On a washed-down process skid, a light cross beam carries four pipe posts over a drip tray, and this part holds up one end of it. It stands on the flat top of a 60 mm wide frame rail, centred 10 mm outboard of the rail's middle. Measured from that top, the beam is a 30 x 3 square tube with its underside at 60 mm and its upper face at 90 mm, and it ends flush with this part's outer face. The load is 725 N straight down and up to 220 N m from the beam's bending, and no open tube end may be left where water could collect. We need 80 a year.

The beam's bending decides the size: 220 N m on a 30 x 3 square tube, with a section modulus of 2480 mm³, is 89 MPa, and the 725 N adds only 2 MPa. The beam's own section carries that, so I use the same tube in 304, which welds to the rail and stands the washing.

A square-cut leg under the beam would leave the beam's end open and need a cap. Instead I mitre the top at 45 degrees through the beam's axis, 75 mm above the rail. The outer side is then 90 mm long and the inner side 60 mm. With the same mitre on the beam, the two tubes close each other and meet flush outside.

The foot is sawn square and welded all round to the rail. Two saw cuts make the piece.

The part in FreeCAD (millimetres):

```python
"""Bridge leg. Mitred to the bridge, so that no tube end stays open; the long side toward +x."""

import FreeCAD as App
import Part
from FreeCAD import Vector

FRAME_TOP = 500
LIGHT_TUBE, LIGHT_WALL = 30, 3
BRIDGE_TOP = 590
BRIDGE_Z = BRIDGE_TOP - LIGHT_TUBE / 2


def rounded_bar(side, radius, length):
    bar = Part.makeBox(side, side, length, Vector(-side / 2, -side / 2, 0))
    corners = [e for e in bar.Edges if e.BoundBox.ZLength > length / 2]
    return bar.makeFillet(radius, corners)


def square_tube(side, wall, length):
    outer = rounded_bar(side, wall + 1, length)
    inner = rounded_bar(side - 2 * wall, 1, length)
    return outer.cut(inner)


leg = square_tube(LIGHT_TUBE, LIGHT_WALL, BRIDGE_TOP - FRAME_TOP + LIGHT_TUBE)

# 45 degree mitre through the bridge's centre line
mitre_z = BRIDGE_Z - FRAME_TOP
reach = 2 * LIGHT_TUBE
profile = Part.makePolygon([
    Vector(-reach, -reach, mitre_z - reach),
    Vector(reach, -reach, mitre_z + reach),
    Vector(-reach, -reach, mitre_z + reach),
    Vector(-reach, -reach, mitre_z - reach),
])
waste = Part.Face(profile).extrude(Vector(0, 2 * reach, 0))

result = leg.cut(waste)
Part.show(result)
```
